The load port opens a wafer pod's door with steel T keys. This insert sits in the middle of a latch cam, takes the key and turns the cam with it.

Heights run forward from the insert's rear seat on the door casing. The key needs a slot 14 x 5.3 mm right through, and may arrive slightly off centre. The cam's bore narrows from 20.2 mm at the rear to 19.9 mm at the front. Two opposite keyways in it, at 45° to the key's slot, are 23.4 mm across and 4.3 mm wide, and run from the rear to 4 mm. The door's cover closes the front at 11 mm.

Torque is up to 1.7 N m, every time the door is worked. The insert should also lead charge from the casing to the key. 40,000 a year, two per pod.

Steel rubs in the slot at each opening, and charge has to pass, so the insert is conductive PEEK, injection moulded.

It is a plug 19.95 mm across at the rear, tapered like its bore, and 10.6 mm long, which leaves 0.4 mm of end play under the cover. Two wings, 23 mm across and 3.8 mm high, fill the keyways. At 1.7 N m each wing pushes with 1700 / (2 x 10.8) = 79 N on 1.4 x 3.8 mm, or 15 MPa.

The slot widens slightly toward the front, where a 0.6 mm chamfer leads the key in. Two pockets from the rear, one on each side of the slot, leave walls of about 2 mm. The plug then cools evenly and the slot stays straight. They stop 2 mm short of the front, so the face the key meets is whole.

CAD program (CadQuery, mm):

```python
"""Key socket."""

from math import radians, tan
import cadquery as cq

KEY_L = 14
KEY_W = 5.3
KEY_LEAD = 0.7
WALL = 3
DRAFT = 1
LONG_DRAFT = 0.6
PLAY = 0.2
CAM_Z = -12
HUB_Z = -WALL - PLAY
BORE_D = 20
JOURNAL_Z = -14
SOCKET_H, SOCKET_POCKETS = HUB_Z - PLAY - JOURNAL_Z, [(s * 6.2, 0) for s in (-1, 1)]
DOWN = cq.Plane(origin=(0, 0, SOCKET_H), xDir=(1, 0, 0), normal=(0, 0, -1))


def slope(angle):
    return tan(radians(angle))


def make_key_socket():
    """The cam's conductive centre: it takes the wear of the port's steel key."""
    socket = cq.Workplane("XY").circle((BORE_D - 0.05) / 2).extrude(SOCKET_H, taper=LONG_DRAFT)
    bar = (
        cq.Workplane("XY")
        .transformed(rotate=(0, 0, 45))
        .rect(BORE_D + 3, 4.1)
        .extrude(CAM_Z + 2 - JOURNAL_Z - PLAY, taper=LONG_DRAFT)
    )

    # The keyway widens towards the top, where the key enters.
    widening = 2 * SOCKET_H * slope(LONG_DRAFT)
    keyway = (
        cq.Workplane(DOWN)
        .rect(KEY_W + widening, KEY_L + widening)
        .extrude(SOCKET_H, taper=LONG_DRAFT)
    )
    lead = (
        cq.Workplane(DOWN)
        .rect(KEY_W + 2 * KEY_LEAD, KEY_L + 2 * KEY_LEAD)
        .extrude(KEY_LEAD, taper=45)
    )

    outline = cq.Sketch().push(SOCKET_POCKETS).rect(3, 7.5).reset().vertices().fillet(1.3)
    pockets = cq.Workplane("XY").placeSketch(outline).extrude(SOCKET_H - 2, taper=DRAFT)

    return socket.union(bar).cut(keyway).cut(lead).cut(pockets)


result = make_key_socket()
```
